Please design the wall that closes one end of a wheeled base's box and carries two wheels.

The box is a folded aluminium tray. Measure from its underside and its middle. Its inside is 396 mm wide, the floor's upper face is at 2 mm, and the inner corners have a 2 mm radius. Two lips, each 26 mm wide over the outside and 2 mm thick, turn inward at the top, from 245 to 247 mm. A deck lies on them at 247.

The wheel axes are 50 mm up and 170 mm to each side. At each, a bearing carrier sits against the inner face with a 32 mm pilot, held by four M4 screws on a 44 mm circle at 45°. The pilot is 4 mm long.

On an uneven floor one wheel takes 170 N, acting 44 mm outside the wall. Indoor use. We need 30 a year.

The wheel's overhang puts 170 x 0.044 = 7.5 N m into the wall at each axle. Across screw pairs 31 mm apart that is about 240 N a pair, which a flat plate takes if its edges are held. So I weld it into the tray along floor and sides and paint it afterwards. 5052 welds well and matches the tray.

The plate is 4 mm thick, so the carrier's pilot ends flush with the outer face. Laser cutting gives the outline and every hole in one go, and no bend is needed.

The outline leaves 0.1 mm to the tray's sides for the weld, with 3 mm corners. Between the lips a tongue 347.4 mm wide rises to 247 mm, so the end is closed right up to the deck. The pilot holes are 32.3 mm, which locates the carriers, and the screw holes are 4.5 mm.

CAD program (CadQuery, mm):

```python
"""End wall."""

import math
import cadquery as cq

PLAY = 0.3
CLEAR = {2.2: 2.6, 2.9: 3.4, 3: 3.4, 3.5: 4, 4: 4.5, 4.2: 4.8, 6: 6.6}     # screw: clearance hole


def polar(radius, angle, centre=(0, 0)):
    turn = math.radians(angle)
    return (centre[0] + radius * math.cos(turn), centre[1] + radius * math.sin(turn))


BOX_L = 400
BOX_Z = 50
DECK_Z = 300
TUB_T, TUB_BEND, TUB_LIP, WALL_T, DECK_T = 2, 2, 26, 4, 3
TUB_H = DECK_Z - DECK_T - BOX_Z
WHEELBASE = 340
WHEEL_D = 200
CARRIER_PILOT_D = 32

axles = [(x, WHEEL_D / 2 - BOX_Z) for x in (-WHEELBASE / 2, WHEELBASE / 2)]
carrier_screws = [polar(22, 45 + 90 * i, axle) for axle in axles for i in range(4)]

tongue = (
    cq.Workplane("XY")
    .box(BOX_L - 2 * (TUB_LIP + PLAY), TUB_H / 2, WALL_T, centered=(True, False, False))
    .translate((0, TUB_H / 2, 0))
)
wall = (
    cq.Workplane("XY")
    .box(BOX_L - 2 * (TUB_T + 0.1), TUB_H - 2 * TUB_T - 0.1, WALL_T, centered=(True, False, False))
    .edges("|Z").fillet(TUB_BEND + 1)
    .translate((0, TUB_T, 0))
    .union(tongue)
    .pushPoints(axles).circle((CARRIER_PILOT_D + PLAY) / 2).cutBlind(WALL_T)
    .pushPoints(carrier_screws).circle(CLEAR[4] / 2).cutBlind(WALL_T)
)

result = wall
```
